Grease must stay in a wheel's gear ring, at IP54, even when the wheel is taken off, and this cover turns with the ring at up to 255 rpm. Measured outward from the ring's face, a recess of 104.6 mm diameter and 1.2 mm depth holds an O-ring 101 × 1.5, a bearing's outer ring of 100 mm diameter begins 1 mm inside the face, M3 threads lie on 114 mm at 0° and every 90°, and M5 wheel screws on the same circle at 22.5° and every 45°. The wheel hub, with a 95 mm eye and a 124 mm bore, clamps flat on the cover at 2.5 mm and ends at 7 mm, while a fixed part of 85 mm diameter inside reaches out to 2 mm; the wheel's peak torque is 66 N m, and 4,000 covers are needed a year.

The hub clamps on this cover, so its flange must be flat and of even thickness. I die-cast it in A380 and turn the flange, the spigot and the outer wall in the hub's eye, which has no draft. The flange is 2.5 mm thick and 122.5 mm across, inside the hub's bore. Countersinks sink the four M3 heads so that the hub seats flat, and those screws keep the cover shut when the wheel is off.

The middle bulges out through the hub's eye with 0.2 mm of room all round. It stops 0.5 mm short of the hub's outer face. Its 3 mm wall leaves 1.5 mm to the fixed part inside.

A spigot of 99.9 mm, only 0.8 mm long, forms the inner wall of the O-ring's groove and stops 0.2 mm short of the bearing. The flange closes the groove at 1.2 mm and squeezes the cord by a fifth.

The part in build123d (millimetres):

```python
"""Gear cover. z = 0 is its outer face and z runs inward: the ring's face lies at z = 6.5.

Names with Z_ are heights from the wheel hub's outer face instead.
"""

import math
from build123d import *

CLEAR = {2.5: 2.9, 3: 3.4, 4: 4.5, 5: 5.5, 6: 6.6}
SINK = 2.24  # countersink's diameter, in thread diameters (ISO 10642)
HUB_BORE = 124
HUB_EYE = 95
HUB_WEB = 4.5
WHEEL_PCD = 114
WHEEL_SCREWS = [22.5 + 45 * k for k in range(8)]
CAP_LID_SCREWS = [90 * k for k in range(4)]
MAIN_OD = 100
MAIN_SHOULDER = 85
Z_GEAR_COVER, GEAR_COVER_T = 0.5, 2.5
Z_RING = HUB_WEB + GEAR_COVER_T


def polar(radius, angle):
    return radius * math.cos(math.radians(angle)), radius * math.sin(math.radians(angle))


def on_circle(diameter, angles, *z):
    return [(*polar(diameter / 2, a), *z) for a in angles]


def chamfered(profile):
    """The corners (radius, z) of a turned profile, with its chamfers cut."""
    corners, points = [Vector(p[0] / 2, p[1]) for p in profile], []
    for k, (p, corner) in enumerate(zip(profile, corners)):
        ways = (corners[k - 1], corners[(k + 1) % len(corners)])
        points += [corner + (way - corner).normalized() * p[2] for way in ways] if len(p) > 2 else [corner]
    return [(p.X, p.Y) for p in points]


def half_section(profile):
    with BuildSketch(Plane.XZ) as section:
        with BuildLine():
            Polyline(*chamfered(profile), close=True)
        make_face()
    return section.sketch


GEAR_COVER_SEAT, GEAR_COVER_FLOOR, GEAR_COVER_R, GEAR_COVER_SPIGOT = Z_RING - Z_GEAR_COVER, 3, 0.6, MAIN_OD - 0.1
GEAR_COVER = [(0, 0), (HUB_EYE - 0.4, 0, 0.5), (HUB_EYE - 0.4, GEAR_COVER_SEAT - GEAR_COVER_T), (HUB_BORE - 1.5, GEAR_COVER_SEAT - GEAR_COVER_T, 0.4),
              (HUB_BORE - 1.5, GEAR_COVER_SEAT), (GEAR_COVER_SPIGOT, GEAR_COVER_SEAT), (GEAR_COVER_SPIGOT, GEAR_COVER_SEAT + 0.8, 0.3),
              (MAIN_SHOULDER + 4, GEAR_COVER_SEAT + 0.8), (MAIN_SHOULDER + 3, GEAR_COVER_FLOOR), (0, GEAR_COVER_FLOOR)]

with BuildPart() as cover:
    revolve(half_section(GEAR_COVER), Axis.Z)
    fillet(cover.edges().filter_by(GeomType.CIRCLE).filter_by_position(Axis.Z, GEAR_COVER_FLOOR, GEAR_COVER_FLOOR), GEAR_COVER_R)
    with Locations(*on_circle(WHEEL_PCD, WHEEL_SCREWS, 0)):
        Hole(CLEAR[5] / 2)
    with Locations(*[Location(p, (180, 0, 0)) for p in on_circle(WHEEL_PCD, CAP_LID_SCREWS, GEAR_COVER_SEAT - GEAR_COVER_T)]):
        CounterSinkHole(CLEAR[3] / 2, SINK * 3 / 2, GEAR_COVER_T, 90)

result = cover.part
```
